- Frame that stands on a robot's lower circuit board and carries the parts above it. 60,000 a year.
- Datum: that board's top, at the robot's middle; x left, y back, z up, in mm. All screws are 2 mm.
- Posts under the board: screws at (±24, −24.5) and (±24, 25.5). Pegs, 1.6 across and 1.5 high, at (±20.2, −23.3).
- Main board, underside z 13: (±12.5, −17.5), (±10.2, 28.8).
- Heat spreader, z 16.3: (±27.5, 3).
- Visor seats: (±27, −9.5, 23.9), (±29.5, 18.5, 18.7).
- Camera bracket: upright faces at y −25.3, screws at x ±18.3, z 8.8; it needs locating.
- Memory card enters from behind at z 14.6, y 42.
- Speaker's back: y 40, centre z −5.9; must not come loose.
- Visor and cap pull with about 75 N in a fall.

Many seats at different heights have to stay true to each other, so one ABS moulding carries them all. A flat ring, 1.6 mm thick and 2.4 mm at its sides, runs round the outside and leaves the middle open for cables.

Four cups reach down to the board. Their screws pass through it into the posts and clamp both at once. Two bosses fit the pegs, one with a round hole and one with a slot.

The visor's front bosses are the tallest, 16.3 mm above the ring. If a fall pushes them sideways with 75/4 = 19 N each, the 5 mm root, cored to about 2.4 mm, sees 19 × 16.3/11.5 = 27 MPa. ABS bears that. The ring beside the boss is 7 mm wide and takes half the moment on each side. At 1.6 mm thick it would see 19 × 17.1/2/3.0 = 54 MPa, where ABS yields at about 40. So the ring's sides are thickened upward to 2.4 mm between the front cups and the rear ones; that leaves 19 × 16.3/2/6.7 = 23 MPa. The cores keep the tall bosses from sinking.

Two tabs in front locate the camera bracket. At the back, a chamfered shelf leads the card in, and a finger hangs down close behind the speaker. One slide forms the upright faces and their screw holes.

The part in CadQuery (millimetres):

```python
"""Sensor carrier. Stands on the drive board, the lower one, and carries the camera bracket, the main board and the visor.
Here z counts from the floor under the robot: the brief's datum, the drive board's top, lies at DRIVE_TOP, 44.8."""

import math
import cadquery as cq

SIDES = (1, -1)  # left, right
DRAFT = 1
SPEAKER_H = 4.5
SPEAKER_Y = 44.5
SPEAKER_Z = 38.9
DOWEL_D = 1.6
DOWEL_PLAY = 0.15
PILOT = 1.6
CLEAR = 2.3
BOSS_D = 4.4
HEAD_ROOM = 4.4
both = lambda *spots: tuple((s * x, *rest) for x, *rest in spots for s in SIDES)
POSTS, BOARD_DOWELS = both((24, -24.5), (24, 25.5)), both((20.2, -23.3))
DRIVE_Z = 43.6
BOARD_T = 1.2
DRIVE_TOP = DRIVE_Z + BOARD_T
RAIL_Z, RAIL_T = 50, 1.6
RAIL_SIDE_T = 2.4  # the ring's sides, which the visor's tall bosses bend in a fall
EAR_X = 18.3
EAR_Y = -25.3
EAR_Z = 53.6
TAB_X, TAB_W, TAB_L = 12.5, 3, 3.7  # two tabs of the carrier locate the bracket
MAIN_Z = 57.8
MAIN_TOP = MAIN_Z + BOARD_T
MAIN_SCREWS = both((12.5, -17.5), (10.2, 28.8))
CHIP_Y = 3
SPREADER_Z = 61.1
SPREADER_SCREWS = both((27.5, CHIP_Y))
VISOR_SCREWS = both((27, -9.5, 68.7), (29.5, 18.5, 63.5))
SHELF_W, SHELF_Y, SHELF_Z = 9, (40.4, 42.6), MAIN_TOP + 0.4  # leads the card from its opening into the socket
UP, DOWN = cq.Vector(0, 0, 1), cq.Vector(0, 0, -1)


def rod(at, way, d, length):
    """A cylinder from a point along a direction."""
    return cq.Solid.makeCylinder(d / 2, length, cq.Vector(*at), way)


def boss(tip, way, d, length, draft=DRAFT):
    """A drafted round boss, d across at its tip, that widens along way to its root; a negative draft gives a cored hole."""
    return cq.Solid.makeCone(d / 2, d / 2 + length * math.tan(math.radians(draft)), length, cq.Vector(*tip), way)


def pilot(mouth, way, depth, d=PILOT):
    """The cored hole for a thread-forming screw or an insert."""
    return boss(mouth, way, d + 0.04, depth, -0.6)


def dowel_hole(at, depth, slot=0.0, play=DOWEL_PLAY):
    """Of two dowels, one stands in a round hole, and the other in a short slot that points to it."""
    hole = cq.Workplane("XY", origin=at)
    d = DOWEL_D + play
    if slot:
        return hole.slot2D(slot + d, d).extrude(depth)
    return hole.circle(d / 2).extrude(depth)


def mirrored(half):
    """A closed outline from its left half, which begins and ends on the centre line or beside it."""
    return [*half, *((-x, y) for x, y in reversed(half) if x)]


top = RAIL_Z + RAIL_T
carrier = (
    cq.Workplane("XY", origin=(0, 0, RAIL_Z))
    .polyline(mirrored([(SHELF_W / 2, SHELF_Y[1]), (7, 33.5), (20, 33.5), (27, 29.5), (32.7, 21), (32.7, 15), (30.5, 12), (30.5, -20), (27.6, -28), (21.2, -28), (21.2, EAR_Y)]))
    .close()
    .polyline(mirrored([(19.5, 26.2), (19.5, 22), (23.5, 19), (23.5, -12), (9.8, -14.5), (9.8, EAR_Y + 3)]))
    .close()
    .extrude(RAIL_T)
)
for x, y in both((TAB_X, EAR_Y)):
    carrier = carrier.union(
        cq.Workplane("XY", origin=(x, y, RAIL_Z))
        .polyline(mirrored([(TAB_W / 2 - 0.5, -TAB_L), (TAB_W / 2, 0.6 - TAB_L), (TAB_W / 2, 1)]))
        .close()
        .extrude(RAIL_T)
    )

# thickens the ring's sides between the front and the rear cups
sides = (
    cq.Workplane("XY", origin=(0, 0, top))
    .polyline(mirrored([(32.7, 21), (32.7, 15), (30.5, 12), (30.5, -20)]))
    .close()
    .extrude(RAIL_SIDE_T - RAIL_T)
    .cut(cq.Workplane("XY", origin=(0, 0, top)).box(2 * 23.5, 60, 10))
)
carrier = carrier.union(sides)

shelf = (
    cq.Workplane("XY", origin=(0, sum(SHELF_Y) / 2, top))
    .rect(SHELF_W, SHELF_Y[1] - SHELF_Y[0])
    .extrude(SHELF_Z - top, taper=0.6)
    .faces(">Z")
    .edges(">Y")
    .chamfer(1.2)
)
carrier = carrier.union(shelf)

for (x, y), slot in zip(BOARD_DOWELS, (0, 0.4)):
    carrier = carrier.union(cq.Workplane(obj=boss((x, y, DRIVE_TOP), UP, DOWEL_D + 2, RAIL_Z - DRIVE_TOP)))
    carrier = carrier.cut(dowel_hole((x, y, DRIVE_TOP), 2.8, slot))

for x, z in both((EAR_X, EAR_Z)):
    ear = (
        cq.Workplane("XZ", origin=(x, EAR_Y, 0))
        .moveTo(-BOSS_D / 2, top)
        .lineTo(-BOSS_D / 2, z)
        .threePointArc((0, z + BOSS_D / 2), (BOSS_D / 2, z))
        .lineTo(BOSS_D / 2, top)
        .close()
        .extrude(-7)
    )
    carrier = carrier.union(ear).cut(cq.Workplane(obj=pilot((x, EAR_Y, z), cq.Vector(0, 1, 0), 5.9)))

for x, y in POSTS:
    carrier = (
        carrier.union(cq.Workplane(obj=boss((x, y, DRIVE_TOP), UP, HEAD_ROOM + 1.8, RAIL_Z - DRIVE_TOP)))
        .cut(cq.Workplane(obj=boss((x, y, DRIVE_TOP + 1.4), UP, HEAD_ROOM, top - DRIVE_TOP)))
        .cut(cq.Workplane(obj=rod((x, y, DRIVE_TOP), UP, CLEAR, 2)))
    )

for x, y, z in (*((*at, MAIN_Z) for at in MAIN_SCREWS), *((*at, SPREADER_Z) for at in SPREADER_SCREWS), *VISOR_SCREWS):
    carrier = carrier.union(cq.Workplane(obj=boss((x, y, z), DOWN, BOSS_D, z - top)))
    carrier = carrier.cut(cq.Workplane(obj=pilot((x, y, z), DOWN, 5.7)))
    if z - RAIL_Z > 9:
        carrier = carrier.cut(cq.Workplane(obj=boss((x, y, RAIL_Z), UP, 2.4, z - RAIL_Z - 7, -DRAFT)))

back = SPEAKER_Y - SPEAKER_H + 0.1
inset = (RAIL_Z - SPEAKER_Z) * math.tan(math.radians(0.6))
root, tip = (
    mirrored([(4 - d, back - d), (4 - d, back - 1.6 + d), (0.7 - d, back - 1.6 + d), (0.7 - d, back - 5 + d)])
    for d in (0, inset)
)
finger = (  # a finger behind the speaker
    cq.Workplane("XY", origin=(0, 0, RAIL_Z))
    .polyline(root)
    .close()
    .workplane(offset=SPEAKER_Z - RAIL_Z)
    .polyline(tip)
    .close()
    .loft(ruled=True)
)
carrier = carrier.union(finger)

result = carrier
```
